Behind each ankle of a patient in a powered leg orthosis, a rigid open shell transmits the drive's force to the leg; 60 are made a year. It must admit an ankle 90 mm wide plus 5 mm of foam on each side, and it is fixed from inside to the flat front of a holder, 32 mm square, by two M4 screws 11 mm above and below the holder's centre, on the leg's middle line. An 80 mm wide strap round the front is fastened to the shell's outer sides and pulls forward with up to 440 N, and the surface meets sweat and disinfectant.

The strap pulls both sides forward, so the shell bends about its two screws. Each side takes 220 N at 59 mm from the middle, which is 13 N m. Even if only the 32 mm strip on the holder worked, less its two 4.5 mm holes, a 4.76 mm sheet would see about 150 MPa. 5052-H32 yields at 193, and it rolls to this curve without cracking.

The blank is laser cut with round corners, and its edges are rounded on both faces while it is flat. It is then rolled, drilled and powder coated. The shell is 116 mm wide outside, so 96 mm remain between the foam faces. Its corners are rolled to a 46 mm outer radius.

The sides end 12 mm in front of the leg's middle. That leaves the front open for the leg to enter, and gives the strap a straight stretch to lie on. The height is 80 mm, to match the strap.

Square corners at the open front and sharp edges would press into the patient's skin and chafe the taut strap. So the four corners are rounded to 10 mm, and all edges of the outline to 1 mm ahead of the powder coat. The foam liner's designer is asked for 10 mm corners too, since square ones would stand 4 mm past the shell's and peel. The two screw holes are only deburred, since a 1 mm round would leave the 7.6 mm screw heads hardly any seat.

The model, in CadQuery:

```python
"""Ankle cuff."""

import cadquery as cq


def both(size):
    return -size, size


PLATE_5 = 4.76
CLEAR = {3: 3.4, 4: 4.5, 5: 5.5, 6: 6.6, 8: 9, 10: 11, 12: 13.5}
HOLDER_BOLT = 11
CUFFS = {"Thigh": (83, 72, 147), "Shank": (73, 80, 135), "Ankle": (58, 80, 135)}  # half width outside (146, 126 and 96 clear), height, distance from the leg's middle to the mid-plane of the orthosis's links (not used here)
CUFF_T = PLATE_5  # a taut strap bends the shell about its two screws
CUFF_BACK = 12
CUFF_LAP = 12
CUFF_CORNER, CUFF_EDGE = 10, 1  # rounds of the free corners and of the outline's edges, beside the skin and under the strap


def cuff_block(half, height):
    """A block round the leg's middle, with its two back corners rounded."""
    return (
        cq.Workplane("XY")
        .box(half + CUFF_LAP, 2 * half, height)
        .translate(((CUFF_LAP - half) / 2, 0, 0))
        .edges("|Z and <X")
        .fillet(half - CUFF_BACK)
    )


size = "Ankle"
t = CUFF_T
hole = CLEAR[4]

half, height, _ = CUFFS[size]
layer = cuff_block(half, height).cut(cuff_block(half - t, height))
layer = layer.faces(">X").edges("|Y").fillet(CUFF_CORNER)
layer = layer.faces(">X").edges("|Z").fillet(CUFF_EDGE)  # from the open ends it runs on round the whole outline

holes = (
    cq.Workplane("YZ", origin=(-half, 0, 0))
    .pushPoints([(0, z) for z in both(HOLDER_BOLT)])
    .circle(hole / 2)
    .extrude(t)
)

result = layer.cut(holes)
```
